- Gives a gripper jaw on a toy robot arm the lever by which a link opens and closes it.
- Datum: the jaw's pivot axis, x along the jaw.
- The jaw's upper rod is 9.9 mm wide and 9.8 mm high, centred on x. Its side has 7.6 mm peg holes at x = 10 and x = 30.
- Link pin: parallel to the jaw's pivot, at x = 10 and 10 mm to the outer side. Its shank runs in a 6.2 mm ring, and the link lies on top.
- Force from the link: about 13 N, push or pull, with the servo at stall.
- It is the outermost thing on the jaw, where children's hands go.
- 40,000 a year, pushed on by hand.

The pin has to stand 10 mm outside the jaw rod, one brick pitch, so a short rod laid against the jaw's side puts it there. It is three cells long, 29.9 mm, and reaches both side holes.

Two hollow bosses, 20 mm apart, plug into those holes. The 13 N acts at the end cell, and with two bosses the lever cannot twist on the jaw as it could on one. The hole of that end cell carries the pin in its 6.2 mm ring; the other two are spare peg places.

The two outer corners are rounded to 4.95 mm, half the rod's width, so nothing sharp faces the hands. ABS gives the bosses a firm snap. The piece is injection moulded and parted through the middle of the bosses, and a slide cores them. Its sides are drafted from that plane.

The part in CadQuery (millimetres):

```python
"""Jaw lever. The origin is the middle of the link pin's hole, 10 mm along the jaw from its pivot and 10 mm to the outer side; x runs along the jaw and +y points to its rod."""

import cadquery as cq

PITCH = 10
WIDE, THICK = 9.9, 9.8  # section of a rod
HALF, EDGE = THICK / 2, PITCH / 2  # from the middle of a cell to its face, and to where the next cell begins
DRAFT, POCKET_DRAFT = 0.6, 1.5
MOUTH, RING, RING_LENGTH, RING_WAIST = 7.6, 6.2, 2, 0.5  # a hole has two mouths and a narrow ring between them, drafted to its waist
SEAT = (PITCH - RING_LENGTH) / 2  # how far a peg enters a cell
LEAD_IN = 0.3
FLARE = 0.05
MOUTH_LEAD, THROAT, RAMP, GROOVE = 2.2, 2.8, 0.3, 7.72  # behind its throat a mouth has a groove of 1.6%, from which the core pin strips
TUBE = 9.7  # outside of the wall round a hole
POCKET, POCKET_WIDE, POCKET_RIB = 3, 7.3, 3.4  # depth and span of the pockets between the tubes, and the rib that parts them
PRESS = 0.09
PEG, PEG_BORE = MOUTH + PRESS, 5.4
BEAD, BEAD_WIDE, PEG_SLIT = GROOVE + PRESS, 2.4, (1.2, 3)  # the beads of a peg span 0.21 more than a throat: twice the moulding tolerance
SIDE = 2 * PITCH


def spun(points):
    """A solid of revolution about z, from its (radius, z) outline."""
    return cq.Workplane("XZ").polyline(points).close().revolve(360, (0, 0), (0, 1))


def lattice_hole():
    half = [
        (0, EDGE),
        (MOUTH / 2 + FLARE, EDGE),
        (MOUTH / 2, EDGE - MOUTH_LEAD),
        (MOUTH / 2, EDGE - THROAT),
        (GROOVE / 2, EDGE - THROAT - RAMP),
        (MOUTH / 2, EDGE - THROAT - 2.5 * RAMP),
        (MOUTH / 2 - 0.01, EDGE - SEAT),
        (RING / 2 + 0.02, RING_LENGTH / 2),
    ]
    return spun(half + [(RING / 2, RING_WAIST)] + [(r, -z) for r, z in reversed(half)])


def peg_end(root):
    """A peg from its root to its tip, which enters a cell at z = 0, with a bead at +y and at -y.
    It is hollow and slit into two legs."""
    tip, outer, inner = SEAT - 0.1, PEG / 2, PEG_BORE / 2
    beads = spun(
        [(PEG - BEAD / 2, THROAT - RAMP), (BEAD / 2, THROAT + RAMP), (PEG - BEAD / 2, tip - LEAD_IN)]
    ).intersect(cq.Workplane("XY").box(BEAD_WIDE, PITCH, PITCH))
    slit = (
        cq.Workplane("XY", origin=(0, 0, tip))
        .rect(PITCH, PEG_SLIT[0])
        .extrude(-PEG_SLIT[1], taper=DRAFT)
    )
    peg = spun([(inner, root), (outer, root), (outer, tip - LEAD_IN), (outer - LEAD_IN, tip), (inner, tip)])
    return peg.cut(slit).union(beads)


outline = (
    cq.Sketch()
    .push([(PITCH, 0)])
    .rect(2 * PITCH + WIDE, WIDE)
    .reset()
    .vertices("<Y")
    .fillet(WIDE / 2)
)

strip_y = (POCKET_WIDE + POCKET_RIB) / 4
pockets = (
    cq.Sketch()
    .push([(PITCH, -strip_y), (PITCH, strip_y)])
    .rect(2 * PITCH, (POCKET_WIDE - POCKET_RIB) / 2)
    .reset()
    .push([(0, 0), (PITCH, 0), (2 * PITCH, 0)])
    .circle(TUBE / 2, mode="s")
    .reset()
)
cored = (
    cq.Workplane("XY", origin=(0, 0, HALF))
    .placeSketch(pockets)
    .extrude(-POCKET, taper=POCKET_DRAFT)
)

# drafted from the middle, where the mould parts through the bosses
result = (
    cq.Workplane("XY")
    .placeSketch(outline)
    .extrude(HALF, taper=DRAFT)
    .cut(cored)
    .mirror("XY", union=True)
)

boss = peg_end(-0.4).rotate((0, 0, 0), (1, 0, 0), -90)
for x in (0, SIDE):
    result = result.union(boss.translate((x, EDGE, 0)))

hole = lattice_hole()
for x in (0, PITCH, 2 * PITCH):
    result = result.cut(hole.translate((x, 0, 0)))
```
